In a small dry slip clutch, an acetal gear wheel can turn on a steel shaft. Its web is squeezed between a fixed hub above and your part below. Your part must press on the web and provide half of the friction, but must never turn on the shaft, or a slip would unscrew the nut behind it.

The shaft is 29.96 mm in diameter with two flats 27 mm apart. The part lies in a round recess of the wheel, 51 mm across. Disc springs push on it with 340 N along a circle of 46.5 mm. It has to slide freely along the shaft as they are set. Anything thicker than 2.5 mm pushes the nut off the end of the shaft.

Take 0.25 for the friction. There is no lubricant, and rust would change the setting. One per robot, 100 robots a year.

This can be a plain washer with a shaped hole. I cut it by laser from 2 mm stainless 304 and tumble it, which takes the burr off the friction face. Stainless needs no coating that could wear into the acetal.

The outside is 50 mm. That leaves 0.5 mm all round in the recess and still supports the springs' 46.5 mm circle.

The hole follows the shaft, round with two flats, 0.25 mm larger than it across both. The plate therefore slides but cannot turn.

The face runs from about 30 to 50 mm, with a friction radius of 20.5 mm: 0.25 x 340 N x 20.5 mm = 1.7 N m. The flats take this as a couple across their 13 mm length, about 135 N on each, which a 2 mm edge carries easily. The pressure on the acetal is 340 N / 1250 mm² = 0.27 MPa, low enough not to make it creep.

The part in build123d (millimetres):

```python
"""Pressure plate. The lower friction face. It slides on the shaft's flats, so a slip turns neither springs nor nut."""

from build123d import *

PAN_BEARING = (30, 47, 9)
PRESSURE_D, PRESSURE_T, PRESSURE_PLAY = 50, 2, 0.25
SHAFT_FLATS = 27
UP = (Align.CENTER, Align.CENTER, Align.MIN)
SLIDE_D = PAN_BEARING[0] - 0.04  # the shaft's diameter

with BuildPart() as plate:
    with BuildSketch() as opening:
        Circle((SLIDE_D + PRESSURE_PLAY) / 2)
        Rectangle(SHAFT_FLATS + PRESSURE_PLAY, PRESSURE_D, mode=Mode.INTERSECT)
    Cylinder(PRESSURE_D / 2, PRESSURE_T, align=UP)
    extrude(opening.sketch, PRESSURE_T, mode=Mode.SUBTRACT)

result = plate.part
```
